Under each motor of a spraying drone, a pot-shaped housing needs a lid that also cools the speed controller. The datum is the centre of the housing's lower face.

- Housing: 71.2 mm outside and 66 mm inside at that face, with three M3 threads on a 59 mm circle, the first pointing away from the hub. The bosses round them reach in to 25.5 mm from the centre.
- Controller: 36 x 34 mm with rounded corners, lying flat on the lid's inside. Its two M3 threads are 13 mm either side of the centre, across the arm.
- Spray stem below, on four of six lids: 18 mm head with a central M4 thread, kept from turning by a 2 mm pin 6.5 mm outward. Its screw may not touch the controller.
- The hub side hangs lowest, and water must get out there.
- Mist and rinsing. 3,000 a year, all alike.

Heat decides the material: the controller has no other good way out, so the lid is solid 6061-T6, anodised. A disc with a raised centre is quickly turned and parted from bar, then drilled.

It is 71 mm across and 3 mm thick, just inside the housing's edge. A pad 50 mm wide and 1 mm high carries the controller, whose rounded corners just fit on it. The pad also makes room for the stem's countersunk M4 screw. Its countersink is 2.45 mm deep, and in 4 mm it leaves 1.55 mm of metal. In 3 mm it would leave only 0.55 mm. The countersink is 9.4 mm wide, so the head lies at least 0.2 mm below the pad. At 8.96 mm it would be no wider than the largest head, and such a head would end level with the pad and touch the controller.

Five 3.4 mm holes take the lid's and the controller's screws, and a 2.2 mm hole the pin. A 3 mm drain lies 29 mm toward the hub, the low side, and clear of the pad. Lids without a stem keep the same holes, so there is one spare part for all six arms.

The model, in FreeCAD:

```python
"""Mount cover."""

import math
import FreeCAD as App
import Part
from FreeCAD import Vector


def sin(degrees):
    return math.sin(math.radians(degrees))


def cos(degrees):
    return math.cos(math.radians(degrees))


CLEAR = {3: 3.4, 4: 4.5, 5: 5.5}
SUNK_HEAD = {4: (8.96, 2.48, 2.5)}  # ISO 10642
HEAD_DROP = 0.22  # the largest head lies this far below the pad; at 90 degrees the countersink's radius grows by as much
PLAY = 0.1  # the pin's hole is wider than the pin by twice this
COVER_D, COVER_T, COVER_PAD, COVER_PAD_H, COVER_EDGE = 71, 3, 50, 1, 2
COVER_PCD = 59
COVER_SCREWS = 3
DRAIN_D, DRAIN_X = 3, -29  # on the cover's low side
ESC_SCREWS = [(0, -13), (0, 13)]
STEM_PIN_X = 6.5
STEM_PIN_D = 2


def half_section(points):
    """The outline of a turned shape, as (radius, z)."""
    corners = [Vector(r, 0, z) for r, z in points]
    return Part.Face(Part.makePolygon(corners + corners[:1]))


def hole(x, y, radius):
    """A cylinder that cuts through the whole cover."""
    return Part.makeCylinder(radius, COVER_T + COVER_PAD_H + 2, Vector(x, y, -COVER_T - 1))


COVER_HOLES = [(COVER_PCD / 2 * cos(a), COVER_PCD / 2 * sin(a)) for a in range(0, 360, 360 // COVER_SCREWS)]
COVER_OUT = [(COVER_D / 2 - COVER_EDGE, -COVER_T), (COVER_D / 2, COVER_EDGE - COVER_T), (COVER_D / 2, 0), (COVER_PAD / 2, 0), (COVER_PAD / 2, COVER_PAD_H)]

cover = half_section([(0, -COVER_T), *COVER_OUT, (0, COVER_PAD_H)]).revolve(Vector(0, 0, 0), Vector(0, 0, 1), 360)

# 90 degree countersink: as deep as its radius
sink_r = SUNK_HEAD[4][0] / 2 + HEAD_DROP
cover = cover.cut(Part.makeCone(sink_r, 0, sink_r, Vector(0, 0, COVER_PAD_H), Vector(0, 0, -1)))

holes = [hole(0, 0, CLEAR[4] / 2)]
holes += [hole(x, y, CLEAR[3] / 2) for x, y in COVER_HOLES + ESC_SCREWS]
holes.append(hole(STEM_PIN_X, 0, (STEM_PIN_D + 2 * PLAY) / 2))
holes.append(hole(DRAIN_X, 0, DRAIN_D / 2))
for h in holes:
    cover = cover.cut(h)

result = cover.removeSplitter()
Part.show(result)
```
